A folding drone arm must stay open in flight and stay folded in a bag. Design the spring that does both.

Datum is the hinge axis, with x along the spring and y across it. A pocket in the fixed housing takes the spring's tail: 2.02 mm wide from y -5.96 to -3.94, from x -17.26 to its mouth at x -10, with a 1.2 mm deeper notch on the far side between x -17.26 and -15.94. The slot's wall on the axis side stops at x -14.4. These are sizes at the floor: the pocket is 4.7 mm deep, and its walls lean outward by 0.7° each toward the top. Height available is 5.8 mm.

The arm's ring turns on the axis. It has a radius of 4.4 mm and a lobe of 5.1 mm. With the arm open, a lobe flank lies 0.5 mm from the point (0, -5.0), with its normal 62° from the radius. With the arm folded, the other flank lies 0.65 mm from that point at 60° on the front arms, and 0.95 mm at 56° on the rear ones.

The rotor's reaction is 9.4 mN m. A hand at 35 mm should free the arm with 3 to 5 N. Half of the housings are mirror images. 400,000 a year, 0 to 40 °C.

The spring is bent a little all the time and further at every fold, so it is moulded in acetal, which springs back well and slides on plastic.

A finger reaches 10 mm from the pocket to a rounded nose. Unbent, the nose would lie 0.4 mm into the lobe's flank. That preload presses the open arm against its end stop. The nose has a radius of 0.5 mm, so its tip rests 4.5 mm from the axis. Passing the lobe adds 5.1 - 4.5 = 0.6 mm, so the finger bends 1.0 mm at most.

A bar of even thickness would strain 1.5 x 2.1 x 1.0/10² = 3.2% at its root. Tapering from 2.1 to 1.2 mm lowers this to about 2%. Both figures take the finger as clamped at the mouth; as its axis side is free back to x -14.4, the root gives a little and the strain falls to about 1.6%. The nose is steep on the side that holds the arm open and gentler on the other. On a folded front arm a corner of the lobe bears on this gentler side and presses the arm lightly against its stop. It lifts the nose off the ring by less than 0.1 mm, so moulding scatter can leave a little play instead. On a folded rear arm the nose rests on the ring and leaves about 3° of play, or 2 mm at the hand. Beyond that the corner meets the nose, which keeps the arm folded.

The tail is 2.1 mm thick at mid-height, but there the slot has widened to 2.09 mm, so the grip is only about 0.01 mm, and only in the lower half. Moulding scatter can leave the tail loose; the finger's own load then takes up the play, and some preload is lost. A lug in the notch stops the tail from sliding out. The piece is symmetrical about its middle plane, so turning it over suits the mirrored housings. Release force and creep need a test, with the loosest tails too.

CAD program (CadQuery, mm):

```python
"""Detent."""

import math
import cadquery as cq

RING_R = 4.4
CAM_R = 5.1
NOSE_R, NOSE_PRELOAD, NOSE_ANGLES = 0.5, 0.4, (22, 48)  # the detent's nose: steep on the side that holds the arm open, gentle on the other
NOSE_SEAT = RING_R + 0.1 + NOSE_R  # with the arm open it sits on a flank, short of the ring, and so presses the arm against its stop
DETENT_H = 5.7
DETENT_T = 2.1
DETENT_TIP_T = 1.2
DETENT_BACK = -6
DETENT_ROOT, DETENT_LUG, DETENT_END = -10, -15.9, -17.3  # along the finger: where it leaves its pocket, and the lug on its tail


def outline(corners, z, inset=0):
    """The closed line through corners (x, y, radius), anticlockwise, at height z and moved inward by inset."""
    points, ends, edges = [cq.Vector(x, y, z) for x, y, _ in corners], [], []
    for k, point in enumerate(points):
        a, b = (point - points[k - 1]).normalized(), (points[(k + 1) % len(points)] - point).normalized()
        turn = math.atan2(a.cross(b).z, a.dot(b))
        inward = cq.Vector(0, 0, 1).cross(a + b).normalized()
        point = point + inward * (inset / math.cos(turn / 2))
        radius = corners[k][2] and max(corners[k][2] - math.copysign(1, turn) * inset, 0.3)
        run = radius * abs(math.tan(turn / 2))
        ends.append((point - a * run, point + inward * math.copysign(radius / math.cos(turn / 2) - radius, turn), point + b * run))
    for k, (start, middle, end) in enumerate(ends):
        if corners[k][2]:
            edges.append(cq.Edge.makeThreePointArc(start, middle, end))
        edges.append(cq.Edge.makeLine(end, ends[(k + 1) % len(ends)][0]))
    return cq.Wire.assembleEdges(edges)


def stack(corners, *levels):
    """A loft of one outline through levels (z, inset): draft and chamfers in one feature."""
    return cq.Solid.makeLoft([outline(corners, z, inset) for z, inset in levels], True)


def polar(r, degrees):
    return r * math.cos(math.radians(degrees)), r * math.sin(math.radians(degrees))


def make_detent():
    """A tapered spring finger about the pivot, its middle at z = 0, drawn unbent with its nose into the lobe's flank."""
    steep, gentle = NOSE_ANGLES
    face, front = NOSE_PRELOAD - CAM_R - 0.2, DETENT_BACK + DETENT_T
    x, rise = polar(NOSE_R / math.sin(math.radians(steep + gentle) / 2), 90 + (gentle - steep) / 2)
    apex = NOSE_PRELOAD - NOSE_SEAT + rise
    heel, toe = (x + (apex - face) * math.tan(math.radians(angle)) for angle in (-steep, gentle))
    plan = [(DETENT_END, DETENT_BACK - 1.1, 0.3), (DETENT_LUG, DETENT_BACK - 1.1, 0.3), (DETENT_LUG, DETENT_BACK, 0), (DETENT_ROOT, DETENT_BACK, 0), (-0.2, face - DETENT_TIP_T, 0.6),
            (toe, face, 0), (x, apex, NOSE_R), (heel, face, 0), (DETENT_ROOT, front, 0), (DETENT_END, front, 0.3)]
    detent = stack(plan, (-DETENT_H / 2, 0.2), (0.3 - DETENT_H / 2, 0.03), (0, 0), (DETENT_H / 2 - 0.3, 0.03), (DETENT_H / 2, 0.2))
    return cq.Workplane(obj=detent)


result = make_detent()
```
